- A hydraulic cylinder lifts the digging head of a dredging robot by pulling on a pair of these plates. Two cylinders, so four plates per robot and 160 a year.
- They are fixed to the outside of a hood rolled from 3 mm plate. Its outer radius there is 135 mm; its centre line is the datum.
- The cylinder's pin, 19.92 mm in diameter, lies 111 mm behind the datum and 139 mm above it.
- The cylinder's eye is 29 mm wide, with a 21 mm radius, and swings between the two plates, 30 mm apart.
- One cylinder pulls up to 14 kN, rearward and upward at 32° to 36° above the hood's horizontal. When it lowers the head, it can push up to 20 kN along the same line.
- Submerged in gritty sludge. The holes of a pair must be in line.

Each plate takes half the cylinder's pull, 7 kN. The pin stands 43 mm off the hood's skin, and the pull is within 20° of square to it. The lug is therefore mostly in tension, with some bending.

I spread the foot along 33° of the hood, a 78 mm arc cut to the 135 mm radius, so that the thin shell is loaded along a long weld. At 8 mm thick the foot section carries about 11 MPa in tension and 13 MPa in bending. The push, 10 kN a plate, makes that 16 MPa in compression and 18 MPa in bending, which is still low for 304. Round the 20 mm hole the radius is 24 mm. That leaves 14 mm of wall each side, or 7000 / (2 × 14 × 8) = 31 MPa.

The part is laser-cut from 304, curved foot included. Its hole starts at 18 mm. After welding it is bored in line through both plates to 19.7 mm, which removes the weld's distortion, and then reamed to 20 mm.

The model, in CadQuery:

```python
"""Hood lug, in side view: x is forward, y up.

RAM_FOOT and the hood's outline are measured from a point 24 mm behind and 4 mm below the hood's centre line.
"""

from math import acos, atan2, cos, degrees, hypot, radians, sin
import cadquery as cq

HOOD_U = 28
HOOD_R = 139
TROUGH_R = HOOD_R - HOOD_U
HOOD_FLAT = 4
CROWN_R = HOOD_R - HOOD_FLAT
CROWN = (CROWN_R - TROUGH_R, HOOD_FLAT)
PIN_D = 20
CLEVIS_T = 8
RAM_FOOT = (-87, 143)


def polar(r, angle, centre=(0, 0)):
    return centre[0] + r * cos(radians(angle)), centre[1] + r * sin(radians(angle))


def tangent_point(point, r, centre, side):
    """Where the line from a point touches a circle; side is 1 for anticlockwise of the point, -1 for clockwise."""
    x, y = point[0] - centre[0], point[1] - centre[1]
    return polar(r, degrees(atan2(y, x) + side * acos(r / hypot(x, y))), centre)


def clevis_plate(shape):
    """A lug with its pin hole at the origin, drawn at its reamed size; the laser cuts it at 18 mm."""
    pin_hole = cq.Workplane("XY").circle(PIN_D / 2).extrude(CLEVIS_T, both=True)
    return shape.extrude(CLEVIS_T / 2, both=True).cut(pin_hole)


def on_hood(angle):
    return polar(CROWN_R, angle, CROWN)


def make_hood_lug():
    back, front = on_hood(143), on_hood(110)
    shape = (
        cq.Workplane("XY", origin=(-RAM_FOOT[0], -RAM_FOOT[1], 0))
        .moveTo(*front)
        .lineTo(*tangent_point(front, 24, RAM_FOOT, 1))
        .threePointArc(polar(24, 135, RAM_FOOT), tangent_point(back, 24, RAM_FOOT, -1))
        .lineTo(*back)
        .threePointArc(on_hood((143 + 110) / 2), front)
        .close()
    )
    return clevis_plate(shape)


result = make_hood_lug()
```
